At the knee of a circuit breaker's toggle, one pin joins two pairs of links and takes the pull of the two springs that snap the contacts open and closed. Measured from the middle of the pin, the upper links lie from 1.1 to 2.6 mm on each side and the lower links from 3.1 to 4.6 mm, all with 3.1 mm bores, and a hook of 1.7 mm wire pulls at 8.6 mm, while fixed studs leave 13.2 mm to each side; the lower links turn 61° against the upper ones at each operation. With the breaker closed each spring pulls with 110 N and each lower link pushes the same way with another 110 N, against the upper links, and 100,000 pins a year are wanted.

The pin is loaded like a beam that overhangs the upper links on both sides. Bending is greatest at those links: (110 x 6.75 + 110 x 2) / 2.65 = 360 MPa in a 3 mm pin. The links also turn on it under load. 16MnCr5, case-hardened to 56 HRC, gives a tough core and a hard surface.

A collar 4.5 mm in diameter and 2 mm wide is upset in the middle. It sits in the 2.2 mm between the upper links and cannot pass their bores, so the pin stays centred without clips.

Each hook lies in a rolled groove 2.4 mm in diameter and 1.4 mm wide. At that depth of 0.3 mm the round wire is only 1.3 mm wide, so it reaches the bottom and cannot wander. Beyond each groove 3 mm of full diameter keeps the hook on. The length of 24.6 mm leaves 0.9 mm to the stud at either end.

The model, in FreeCAD:

```python
"""Knee pin."""

import FreeCAD as App
import Part
from FreeCAD import Vector

PLATE = 2
PIN_D = 3
HEAD_D = 4.5
KNEE_L, GROOVE_X, GROOVE_D, GROOVE_W = 24.6, 8.6, 2.4, 1.4


def cylinder(radius, height, z=0):
    """Upright cylinder with its middle at height z."""
    return Part.makeCylinder(radius, height, Vector(0, 0, z - height / 2))


def grooves(shape, z, d, width):
    for middle in (-z, z):
        ring = cylinder(2 * d, width, middle).cut(cylinder(d / 2, width, middle))
        shape = shape.cut(ring)
    return shape


pin = cylinder(PIN_D / 2, KNEE_L)
pin = pin.fuse(cylinder(HEAD_D / 2, PLATE)).removeSplitter()
pin = grooves(pin, GROOVE_X, GROOVE_D, GROOVE_W)  # for the springs' hooks

result = pin
Part.show(result)
```
